Behind the suction slot of a cleaning robot something must wipe the hard floor and lead the dirt to the slot from a width of at least 110 mm, as the robot advances at 0.3 m/s with only 5 N of push in all. From the robot's middle (x rearward, y to the side) the slot is 60 mm wide and its rear edge is at x −10.4; the floor lies 9.5 mm below the mounting face. A steel plate clamps the part, with corners at (1, ±37), (−32.5, ±74), (−32.5, ±61.5) and (−9, ±35), on five screws at (−3.8, 0), (−3.8, ±31.3) and (−25, ±59.2), each standing in a round collar 4.4 mm wide and 0.9 mm high. It is a wearing part, and 100,000 are built in a year.

It has to touch the floor yet give way over strips and grit, so it is natural rubber, pressed in a mould that parts at the flange, away from the lip.

The flange follows the clamp plate and is 1 mm thick. The plate stops on the 0.9 mm collars, so the rubber is squeezed by a tenth there and no more, however hard the screws are driven. Its holes are 4.6 mm, to drop over the collars.

The blade stands along the plate's front edge, in line with the slot's rear edge. Its wings sweep forward by about 42° and end at y ±61.5 at the root, so the lip gathers over some 120 mm and dirt slides inward as the robot advances. It is 1.5 mm thick at the root and tapers 3° a side over 9.5 mm, to a lip of 0.5 mm. That is 1 mm more than the way to the floor, so the lip trails bent on it. A blade of 8.5 mm, which just reaches the floor, is too short to wipe surely: tolerances of moulding and wheels, and then wear, can take 0.5 mm, and its lip hangs clear. The longer one still overlaps the floor by 0.5 mm then. The thin lip keeps the drag low; how low must be tested.

CAD program (CadQuery, mm):

```python
"""Scraper. x and y run from the robot's middle; z runs down to the floor, with the mounting face at z = 60.5."""

import math
import cadquery as cq

CHIN = 60.5
GROUND = 70  # where the floor is when it runs
STRIP = [(1, 37), (-32.5, 74), (-32.5, 61.5), (-9, 35)]  # one half: rear edge, tip, front edge
FLANGE_T = 1
BLADE_T = 1.5
BLADE_DRAFT = 3
BLADE_TIP = GROUND + 1  # the blade thins to a lip of 0.5, which trails bent on the floor
COLLAR = (4.4, 0.9)  # the strip's screws bear on these, and squeeze the rubber by a tenth
STRIP_SCREWS = [(-3.8, 0), (-25, 59.2), (-25, -59.2)]
NOZZLE_SCREWS = [(-3.8, 31.3), (-3.8, -31.3)]

STRIP_Z = CHIN + COLLAR[1]


def halves_joined(points):
    return points + [(x, -y) for x, y in points[::-1]]


(xa, ya), (xb, yb) = STRIP[2:]
lean = BLADE_T * math.hypot(xb - xa, ya - yb) / (xb - xa)
front = [(xa, ya - lean), (xb - BLADE_T, yb - lean + BLADE_T * (ya - yb) / (xb - xa))]

flange = (
    cq.Workplane("XY", origin=(0, 0, CHIN))
    .polyline(halves_joined(STRIP[:2] + front))
    .close()
    .extrude(FLANGE_T)
)
blade = (
    cq.Workplane("XY", origin=(0, 0, CHIN + FLANGE_T))
    .polyline(halves_joined([STRIP[3], STRIP[2]] + front))
    .close()
    .extrude(BLADE_TIP - CHIN - FLANGE_T, taper=BLADE_DRAFT)
)
holes = (
    cq.Workplane("XY", origin=(0, 0, CHIN - 1))
    .pushPoints(STRIP_SCREWS + NOZZLE_SCREWS)
    .circle((COLLAR[0] + 0.2) / 2)
    .extrude(STRIP_Z - CHIN + 2)
)

result = flange.union(blade).cut(holes)
```
